- All sizes from the adapter end of the cup, z = 0, in mm.
- The part is the elastic body between a vacuum adapter and a hard contact insert. It yields at least 2 along the axis and 8° in tilt.
- Adapter: shank Ø5 × 5, then head Ø6.6 × 2.
- Rigid lock ring round the adapter end, z = 0 to 4.5: bore Ø9.4, with a recess Ø10 from z = 1 to 3.5. Its end face is Ø10 to Ø10.8. It is pushed on by hand and must also stay on a loose cup.
- Insert: back at z = 13, face at 16.5. Rear flange Ø8 and rim Ø12, both with 0.5 edges; groove cones 32° (rear) and 25° (front) to the face, root radius 0.7.
- Payload 1.2 N at 60 kPa vacuum. Workpiece up to 180 °C, touched by the insert only.
- 20,000 a year.

Three neighbours set the ends of this part; the fold between them is free. Silicone takes the heat, and moulding forms neck, fold and lip in one piece.

The collar is Ø9, because the shank in its Ø4.5 throat swells it to about 9.3, just inside the ring's 9.4 bore. Three lugs, each a 50° arc, rise to Ø10, the floor of the recess. They are ramped toward the end and stop at z = 3.2, so they spring out 0.3 before the ring meets the Ø10.8 step at z = 4.5.

Behind the neck the body draws in to about Ø9.1. That gives the back cone a radial run of about 1.7 mm to the band of a Ø13.5 fold, where a straight neck would leave 0.85 mm. The wall is 0.7.

The roof at z = 10.3 stops the insert after 2.7 mm, and three vents keep vacuum from being trapped. The waist, 0.3 under the insert's radius, grips the groove without glue.

The part in build123d (millimetres):

```python
"""Pad 10."""

from collections import namedtuple
from math import asin, atan2, cos, degrees, hypot, radians, sin, tan
from build123d import *

Insert = namedtuple("Insert", "face_d bore_d height rear_d front_angle rear_angle root_radius dish")
INSERTS = {
    6: Insert(7.5, 2.8, 3, 5.6, 28, 40, 0.7, 0.2),
    8: Insert(9, 3, 3, 6.8, 28, 34, 0.7, 0.2),
    10: Insert(12, 3.5, 3.5, 8, 25, 32, 0.7, 0.2),
    13: Insert(15, 4, 5.5, 12, 30, 54, 1.3, 0.3),
    16: Insert(18, 4, 6, 13.8, 30, 52, 1.4, 0.5),
    20: Insert(22, 8, 8.5, 16.2, 36, 63, 1.6, 0.5),
    25: Insert(27, 4, 7.5, 20, 34, 39, 1.6, 0.5),
    32: Insert(34, 5, 8.5, 25, 30, 34, 1.8, 0.5),
}
RIM = 0.5
REAR_EDGE = 0.5  # thickness of the rear flange's edge
Neck = namedtuple("Neck", "outer_d collar_d ring_d ring_length shank_d head_d throat_length pocket_length air_d")
SMALL_NECK = Neck(7, None, None, None, 3.8, 4.9, 3.5, 2, 2.5)
MEDIUM_NECK = Neck(10.8, 9, 13, 4.5, 5, 6.6, 5, 2, 4)
LARGE_NECK = Neck(12.8, 10, 15, 4.5, 6, 8, 6, 2.5, 4)
THROAT_GRIP = 0.5  # the throat is this much under the spigot's shank: 11 to 14% of its wall
ENTRY_CHAMFER = 0.5  # leads the spigot's head in
POCKET_RADIUS = 0.5
NECK_END_RADIUS = 0.4  # of a bare neck
STEP_RADIUS = 0.2  # of the step down to the collar: the seam between neck and ring
Pad = namedtuple("Pad", "neck length shoulder_z pinch blend roof_z fold_z fold_d band rise wall lip_d")
PADS = {
    6: Pad(SMALL_NECK, 13.5, 7.7, 0.8, 0.8, 8.7, 9.9, 9, 1, 0.4, 0.6, 8),
    8: Pad(SMALL_NECK, 13.5, 7.5, 0.6, 0.8, 8.5, 10, 10, 1, 0.4, 0.6, 9.4),
    10: Pad(MEDIUM_NECK, 16.5, 9.3, 1.2, 0.8, 10.3, 12.3, 13.5, 1.2, 0.5, 0.7, 12.5),
    13: Pad(MEDIUM_NECK, 19, 8.2, 0, 1.5, 9.9, 12.3, 19, 1.6, 0.9, 0.9, 15.5),
    16: Pad(MEDIUM_NECK, 20.5, 8.2, 0, 2, 10, 13, 21, 1.6, 0.9, 1, 18.5),
    20: Pad(LARGE_NECK, 24.5, 10.2, 0, 2, 12, 16.5, 24.5, 1.4, 0.6, 1.1, 22.6),
    25: Pad(LARGE_NECK, 25, 10.5, 0, 2, 12.5, 16.5, 27.5, 1.4, 0.6, 1.3, 27.3),
    32: Pad(LARGE_NECK, 30, 10.5, 0, 2.5, 14.5, 18.5, 36.5, 1.6, 0.7, 1.8, 34),
}
LIP_EDGE = 0.6
LIP_RADIUS = 0.4
ROOF_RADIUS = 0.5  # between roof and back cone
PINCH_RUN = 1  # length over which a pinched neck draws in
WAIST_GRIP = 0.3  # lip and waist are moulded this much under the insert's radius, to grip and seal
WAIST_RELIEF = 0.3  # the waist is rounder than the groove's root, so that it bears on both cones
VENTS = 3
VENT_WIDTH = 0.8
VENT_DEPTH = 0.5
VENT_RUN_OUT = 0.4  # over this length the floor rises to the surface
ConeVent = namedtuple("ConeVent", "depth length")
CONE_VENTS = {8: ConeVent(0.1, 0.8), 16: ConeVent(0.3, 1.5), 20: ConeVent(0.3, 3), 25: ConeVent(0.3, 3.5), 32: ConeVent(0.3, 3.5)}
LEAD_IN = 0.5  # length of the lead-in on the collar's end and at both ends of the bore
LEAD_IN_RISE = 0.3
RING_LAND = 1  # from each end to the recess
LUGS = 3
LUG_ARC = 50
LUG_HEIGHT = 0.5
LUG_LENGTH = 1.2
LUG_FLAT = 0.3  # what the lead-in ramp leaves of the lug's top
LUG_SLACK = 0.3  # the lugs spring out this far before the ring meets the step


def crossing(a, a_angle, b, b_angle):
    """Where two lines meet, each given by a point (r, z) and its angle from the r axis."""
    slope_a, slope_b = tan(radians(a_angle)), tan(radians(b_angle))
    r = (b[1] - a[1] + slope_a * a[0] - slope_b * b[0]) / (slope_a - slope_b)
    return r, a[1] + slope_a * (r - a[0])


def offset_point(point, angle, distance):
    """A point of the parallel that lies this far to the left of a line through point at angle."""
    return point[0] - distance * sin(radians(angle)), point[1] + distance * cos(radians(angle))


def tangent_angle(point, centre, radius):
    """Angle of the line toward point that touches a circle: on its right for a positive radius, else on its left."""
    dr, dz = point[0] - centre[0], point[1] - centre[1]
    return degrees(atan2(dz, dr) + asin(radius / hypot(dr, dz)))


def groove(size, back_z=0):
    """Corners of the V round an insert: on the rear flange, at the root and on the front rim."""
    s = INSERTS[size]
    rear, front = (s.rear_d / 2, back_z + REAR_EDGE), (s.face_d / 2, back_z + s.height - RIM)
    return rear, crossing(rear, -s.rear_angle, front, s.front_angle), front


def seat_z(size):
    """Where the back of the insert lies in its pad."""
    return PADS[size].length - INSERTS[size].height


def neck_end(neck):
    """Corners of a neck's end: bare and rounded, or stepped down to a collar with a lead-in for the ring."""
    if not neck.ring_d:
        return [(neck.outer_d / 2, 0, NECK_END_RADIUS)]
    collar_r = neck.collar_d / 2
    return [(collar_r - LEAD_IN_RISE, 0, 0), (collar_r, LEAD_IN, 0), (collar_r, neck.ring_length, 0), (neck.outer_d / 2, neck.ring_length, STEP_RADIUS)]


def bellows_outlines(size):
    """Half sections of a pad's outside and of its chamber, as (r, z, corner radius)."""
    pad, s = PADS[size], INSERTS[size]
    rear, _, lip = [(r - WAIST_GRIP, z) for r, z in groove(size, seat_z(size))]
    waist_in = s.root_radius + WAIST_RELIEF
    waist_out = waist_in - pad.wall
    waist = crossing(offset_point(rear, -s.rear_angle, waist_in), -s.rear_angle, offset_point(lip, s.front_angle, -waist_in), s.front_angle)
    neck_r = pad.neck.outer_d / 2
    shoulder = (neck_r - pad.pinch, pad.shoulder_z)
    foot_r = pad.fold_d / 2 - pad.rise
    back_foot, front_foot = (foot_r, pad.fold_z - pad.band / 2), (foot_r, pad.fold_z + pad.band / 2)
    lip_edge = (pad.lip_d / 2, lip[1] - LIP_EDGE)
    back_angle = tangent_angle(back_foot, shoulder, 0)
    front_angle = tangent_angle(front_foot, waist, waist_out)
    lip_angle = tangent_angle(lip_edge, waist, -waist_out)
    back_wall, front_wall = offset_point(shoulder, back_angle, pad.wall), offset_point(front_foot, front_angle, -pad.wall)
    outside = [
        (0, 0, 0),
        *neck_end(pad.neck),
        *([(neck_r, pad.shoulder_z - PINCH_RUN, pad.blend)] if pad.pinch else []),
        (*shoulder, pad.blend),
        (*back_foot, 0),
        (*front_foot, 0),
        (*crossing(front_foot, front_angle, lip_edge, lip_angle), waist_out),
        (*lip_edge, LIP_RADIUS),
        (lip_edge[0], lip[1], 0),
        (0, lip[1], 0),
    ]
    chamber = [
        (0, pad.roof_z, 0),
        (*crossing(back_wall, back_angle, (0, pad.roof_z), 0), ROOF_RADIUS),
        (*crossing(back_wall, back_angle, front_wall, front_angle), pad.wall / 2),
        (*crossing(front_wall, front_angle, lip, s.front_angle), waist_in),
        (*lip, 0),
        (0, lip[1], 0),
    ]
    return outside, chamber


def vent_outline(size, chamber):
    """Section along a vent, as (r, z): across the roof, and out at the roof's edge or on up the back cone."""
    (roof_r, roof_z, _), crest = chamber[1:3]
    floor = (0, roof_z - VENT_DEPTH)
    if size in CONE_VENTS:
        depth, length = CONE_VENTS[size]
        angle = tangent_angle(crest, (roof_r, roof_z), 0)
        deep_end, free_end = [
            offset_point((roof_r + run * cos(radians(angle)), roof_z + run * sin(radians(angle))), angle, height)
            for run, height in ((length, -depth), (length + 2 * VENT_RUN_OUT, depth))
        ]
        end = [crossing(floor, 0, deep_end, angle), deep_end, free_end]
    else:
        end = [(roof_r - VENT_RUN_OUT, floor[1]), (roof_r, roof_z), (roof_r, roof_z + VENT_DEPTH)]
    return [floor, *end, (0, end[-1][1])]


def half_section(outline):
    """A sketch in the plane of the axis, from corners given as (r, z, corner radius)."""
    with BuildSketch(Plane.XZ) as section:
        Polygon(*[corner[:2] for corner in outline], align=None)
        for r, z, radius in outline:
            if radius:
                fillet(section.vertices().sort_by_distance((r, z, 0))[0], radius)
    return section.sketch


size = 10

p, neck = PADS[size], PADS[size].neck
outside, chamber = bellows_outlines(size)
throat_r = (neck.shank_d - THROAT_GRIP) / 2
with BuildPart() as rubber:
    revolve(half_section(outside), Axis.Z)
    with BuildSketch(Plane.XZ):  # band on the crest
        with Locations((p.fold_d / 2 - p.band, p.fold_z)):
            SlotOverall(2 * p.band, p.band)
    revolve(axis=Axis.Z)
    revolve(half_section(chamber), Axis.Z, mode=Mode.SUBTRACT)
    with BuildSketch(Plane.XZ):  # vents
        Polygon(*vent_outline(size, chamber), align=None)
    vent = extrude(amount=VENT_WIDTH / 2, both=True, mode=Mode.PRIVATE)
    with PolarLocations(0, VENTS):
        add(vent, mode=Mode.SUBTRACT)
    Hole(neck.air_d / 2)
    pocket_end = neck.throat_length + neck.pocket_length
    socket = [  # entry, throat and the pocket that traps the spigot's head
        (0, 0, 0),
        (throat_r + ENTRY_CHAMFER, 0, 0),
        (throat_r, ENTRY_CHAMFER, 0),
        (throat_r, neck.throat_length, 0),
        (neck.head_d / 2, neck.throat_length, POCKET_RADIUS),
        (neck.head_d / 2, pocket_end, POCKET_RADIUS),
        (0, pocket_end, 0),
    ]
    revolve(half_section(socket), Axis.Z, mode=Mode.SUBTRACT)
    if neck.ring_d:
        collar_r, lug_z = neck.collar_d / 2, neck.ring_length - RING_LAND - LUG_SLACK
        with BuildSketch(Plane.XZ):  # lugs, ramped toward the neck's end
            Polygon(
                (collar_r - LUG_HEIGHT, lug_z - LUG_LENGTH),
                (collar_r, lug_z - LUG_LENGTH),
                (collar_r + LUG_HEIGHT, lug_z - LUG_FLAT),
                (collar_r + LUG_HEIGHT, lug_z),
                (collar_r - LUG_HEIGHT, lug_z),
                align=None,
            )
        lug = revolve(axis=Axis.Z, revolution_arc=LUG_ARC, mode=Mode.PRIVATE)
        with PolarLocations(0, LUGS):
            add(lug)

result = rubber.part
```
